This sheet closes the right half of a small field robot's tail; a mirrored one closes the left, and they are joined on the centreline, where a strip 16 wide and 1.21 thick covers the joint from outside. Measure x backward from the vehicle's middle, y from the centreline, z from the soil.
- Top: under a deck rail, underside z 745, outer face x 638.
- Outside: the side sheet's inner face, y 367 at the top, running in to about 275 at the bottom.
- Bottom: a fender's flat top at z 450. Behind x 578 it reaches in to y 70, ahead of that only to y 205.
- A 30 x 30 beam passes out on the centreline, its middle at z 500, with a camera lead at y 26, z 503.
- On the beam stands a box: front face x 611, z 515 to 572, y up to 34. The stop button on its lid rises to z 610 and reaches forward to x 625. Another box hangs under the beam, y up to 34; a round gland on its side, 17 across at x 605, z 470, reaches y 52.

It takes only knocks, in damp air. 50 a year.

A body skin that is welded on three sides can be thin: 1.21 mm 5052-H32, which welds well and resists damp.

The foot stands at x 595, where the fender reaches in to y 70. A flat sheet from there to the rim at x 638 would pass z 572 at x 613, inside the box. So the wall is rolled with two 200 mm radii: nearly upright at the foot, leaning back higher up. At the box's top it lies at x 606, about 5 mm clear, but only 3 mm at the strip. The stop button stays 7 mm off the strip.

The outer edge follows the side sheet with a small gap for the weld. The inner edge meets its twin above z 522. Below, it slopes out to y 70, which leaves 7 mm above the beam and clears the lead and the lower box. Laser cutting makes this outline without a tool, and all edges are broken 0.3 mm for hands and paint.

CAD program (FreeCAD, mm):

```python
"""Right rear wall."""

import math
import FreeCAD as App
import Part
from FreeCAD import Vector

DECK_Y = 368
RIM_Z = 745
RIM_REAR = 638
SKIN, FENDER_T, SEAM = 1.21, 1.9, 0.3
EDGE_BREAK = 0.3  # all cut edges are dressed with a deburring blade before welding and painting
SKIRT_Z, REAR_FENDER_Z = 140, 450
REAR_GAP = 70
# Corners from the top down: (y, z, radius) for the side, (x, z, radius) for the rear
SIDE_FOLD = [(DECK_Y, RIM_Z - SEAM), (364, 625, 160), (272, 455, 90), (300, 290, 300), (363, 178, 25), (366, SKIRT_Z)]
REAR_FOLD = [(RIM_REAR, RIM_Z - SEAM), (632, 655, 200), (598, 545, 200), (595, REAR_FENDER_Z + 0.1)]


def bends(fold):
    """The start, end, centre and radius of each bend of a fold."""
    found = []
    for a, b, c in zip(fold, fold[1:], fold[2:]):
        corner = Vector(b[0], b[1], 0)
        u = (corner - Vector(a[0], a[1], 0)).normalize()
        v = (Vector(c[0], c[1], 0) - corner).normalize()
        half = u.getAngle(v) / 2
        back = b[2] * math.tan(half)
        centre = corner + (v - u).normalize() * (b[2] / math.cos(half))
        found.append((corner - u * back, corner + v * back, centre, b[2]))
    return found


def in_bend(fold, z):
    return any(end.y < z < start.y for start, end, centre, radius in bends(fold))


def fold_at(fold, z):
    """The fold's horizontal position at a height, and its outward normal there."""
    at = Vector(fold[0][0], fold[0][1], 0)
    to = Vector(fold[-1][0], fold[-1][1], 0)
    for start, end, centre, radius in bends(fold):
        if z >= start.y:
            to = start
            break
        if z > end.y:
            side = math.copysign(1, start.x - centre.x)
            u = centre.x + side * math.sqrt(radius ** 2 - (z - centre.y) ** 2)
            return u, (Vector(u, z, 0) - centre) * (side / radius)
        at = end
    along = (to - at).normalize()
    return at.x + along.x / along.y * (z - at.y), Vector(-along.y, along.x, 0)


def on_rear(y, z, depth):
    """A point at a depth square below the outside of the rear fold."""
    x, normal = fold_at(REAR_FOLD, z)
    return Vector(x - normal.x * depth, y, z - normal.y * depth)


def heights(top, bottom, *folds):
    """The heights at which the folds change between straight and bent."""
    levels = {top, bottom}
    for fold in folds:
        for start, end, centre, radius in bends(fold):
            levels.update(z for z in (start.y, end.y) if bottom < z < top)
    return sorted(levels, reverse=True)


def folded(width):
    """A bent sheet, from y = 0."""
    levels = heights(REAR_FOLD[0][1], REAR_FOLD[-1][1], REAR_FOLD)
    edges = []
    for depth in (0, SKIN):
        for a, b in zip(levels, levels[1:]):
            middle = (a + b) / 2
            p, q = on_rear(0, a, depth), on_rear(0, b, depth)
            if in_bend(REAR_FOLD, middle):
                edges.append(Part.Arc(p, on_rear(0, middle, depth), q).toShape())
            else:
                edges.append(Part.LineSegment(p, q).toShape())
    for z in (levels[0], levels[-1]):
        edges.append(Part.LineSegment(on_rear(0, z, 0), on_rear(0, z, SKIN)).toShape())
    profile = Part.Face(Part.Wire(Part.sortEdges(edges)[0]))
    return profile.extrude(Vector(0, width, 0))


def square_cuts(line, top, bottom, shift=0, over=1, steps=24):
    """Faces along a line over the rear fold, standing square to the sheet."""
    faces = []
    levels = heights(top, bottom, line, REAR_FOLD)
    for a, b in zip(levels, levels[1:]):
        middle = (a + b) / 2
        curved = in_bend(line, middle) or in_bend(REAR_FOLD, middle)
        count = steps if curved else 1
        rows = []
        for depth in (-over, SKIN + over):
            row = []
            for i in range(count + 1):
                z = b if i == count else a + (b - a) * i / count
                row.append(on_rear(fold_at(line, z)[0] + shift, z, depth))
            rows.append(row)
        if curved:
            edges = []
            for row in rows:
                curve = Part.BSplineCurve()
                curve.interpolate(Points=row, Parameters=[i / count for i in range(count + 1)])
                edges.append(curve.toShape())
            faces.append(Part.makeRuledSurface(edges[0], edges[1]))
        else:
            (p, q), (r, s) = rows
            faces.append(Part.Face(Part.makePolygon([p, q, s, r, p])))
    return faces


def rear_wall_blank():
    notch = [(22, 522), (42, 492, 0), (REAR_GAP, REAR_FENDER_Z + 4, 0), (REAR_GAP, 400)]
    # The room between the side sheets, on the right
    cuts = square_cuts(SIDE_FOLD, RIM_Z + 5, REAR_FENDER_Z - 5, -SKIN * 1.13 - 0.1)
    cuts += square_cuts(notch, 522, REAR_FENDER_Z - 5)
    # The ledge at the top of the notch
    ledge = [on_rear(22, 522, -1), on_rear(22, 522, SKIN + 1), on_rear(-5, 522, SKIN + 1), on_rear(-5, 522, -1)]
    cuts.append(Part.Face(Part.makePolygon(ledge + ledge[:1])))
    pieces, _ = folded(DECK_Y + 12).generalFuse(cuts)
    return max(pieces.Solids, key=lambda solid: solid.Volume)


blank = rear_wall_blank()

cuts = [face.Edges for face in blank.Faces if face.Area < FENDER_T * face.OuterWire.Length / 2]
edges = [edge for edge in blank.Edges if sum(any(edge.isSame(other) for other in cut) for cut in cuts) == 1]

result = blank.makeChamfer(EDGE_BREAK, edges)
Part.show(result)
```
